Visitors reach towards a robot's gripper, so its three gears need shutting in. They lie on the palm's flat floor: two finger gears, 36 mm across the tips, at x 0, y ±17 mm, and a 19 mm pinion at x −25.5, y −17 mm. Their tops are 7 mm above the floor. Through the cover pass each finger's 28 mm hub and the pinion's 6 mm shaft. The fingers' arms swing 10 mm above the floor, and their blades sweep round each hub at a radius of 21.5 mm. A small angle sensor, 16 mm across, sits on top over the pinion; its M3 screws go through to threads in the floor, 13.5 mm each side of the shaft in y. The hand is 78 mm wide. One a year is wanted.

The gap between gears and fingers is 3 mm, and the cover must fit into it and also carry a sensor. A thin printed cap in PA12, painted black, does both in one piece without a tool.

Walls and roof are 1.5 mm. The cap is 9.5 mm high, which leaves 1 mm over the gears and 0.5 mm under the fingers' arms. It stands on the floor, so no gap is left at its foot.

In plan it follows the gears. Two 20 mm radius ends run concentric with the finger hubs, 0.5 mm outside the teeth and 1.5 mm inside the blades' sweep. A smaller round bay, 10 mm in radius inside, takes the pinion.

The hubs turn in 29 mm holes with 0.5 mm all round, too little for a fingertip. Two 6.5 mm posts stand where the sensor's screws pass. They take the clamping down to the floor, so the thin roof isn't bent and the same two screws hold sensor and guard.

CAD program (CadQuery, mm):

```python
"""Gear guard. It shuts the gripper's gears in, down to the palm's floor, and carries their potentiometer.

x is measured from the wrist's axis: the finger gears' axes, the brief's x 0, lie at x 104.5 here, and the palm's floor at z -1."""

import cadquery as cq


def around(centres, spots):
    return [(cx + x, cy + y) for cx, cy in centres for x, y in spots]


SIDES = (1, -1)  # left, right
CLEAR = {3: 3.4, 4: 4.5, 5: 5.5, 6: 6.6, 8: 9, 10: 11}  # ISO 273 medium
GRIP_GEARS = dict(module=1, small=17, large=34)
SMALL_MOTOR = dict(shaft=(6, 20, 5.5))
PALM_FLOOR = (-7, -1)
GRIP_PINION_X = 79
FINGER_HUB = 28
GEAR_GUARD_R = 20
GEAR_GUARD_TOP = 8.5
GEAR_GUARD_WALL = 1.5
GRIP_POT_HOLES = [(0, 13.5), (0, -13.5)]


def centres(gears):
    return gears["module"] * (gears["small"] + gears["large"]) / 2


PIVOT_A, PIVOT_U = GRIP_PINION_X + centres(GRIP_GEARS), GRIP_GEARS["module"] * GRIP_GEARS["large"] / 2


def rods(spots, d, z0, z1):
    return cq.Workplane("XY", origin=(0, 0, z0)).pushPoints(spots).circle(d / 2).extrude(z1 - z0)


FINGER_PIVOTS = [(PIVOT_A, side * PIVOT_U) for side in SIDES]
GRIP_POT_AT = (GRIP_PINION_X, -PIVOT_U)

pinion_room = GRIP_GEARS["module"] * (GRIP_GEARS["small"] + 2) + 1


def block(inset):
    r = GEAR_GUARD_R - inset
    top = GEAR_GUARD_TOP - inset
    gears = (
        cq.Workplane("XY", origin=(0, 0, PALM_FLOOR[1]))
        .center(PIVOT_A, 0)
        .slot2D(2 * PIVOT_U + 2 * r, 2 * r, 90)
        .extrude(top - PALM_FLOOR[1])
    )
    pinion = rods([GRIP_POT_AT], pinion_room + 2 * (GEAR_GUARD_WALL - inset), PALM_FLOOR[1], top)
    return gears.union(pinion)


pot_screws = around([GRIP_POT_AT], GRIP_POT_HOLES)
guard = (
    block(0)
    .cut(block(GEAR_GUARD_WALL))
    .union(rods(pot_screws, 6.5, PALM_FLOOR[1], GEAR_GUARD_TOP))
    .cut(rods(pot_screws, CLEAR[3], PALM_FLOOR[1], GEAR_GUARD_TOP))
    .cut(rods(FINGER_PIVOTS, FINGER_HUB + 1, 0, GEAR_GUARD_TOP))
    .cut(rods([GRIP_POT_AT], SMALL_MOTOR["shaft"][0] + 1, 0, GEAR_GUARD_TOP))
)

result = guard
```
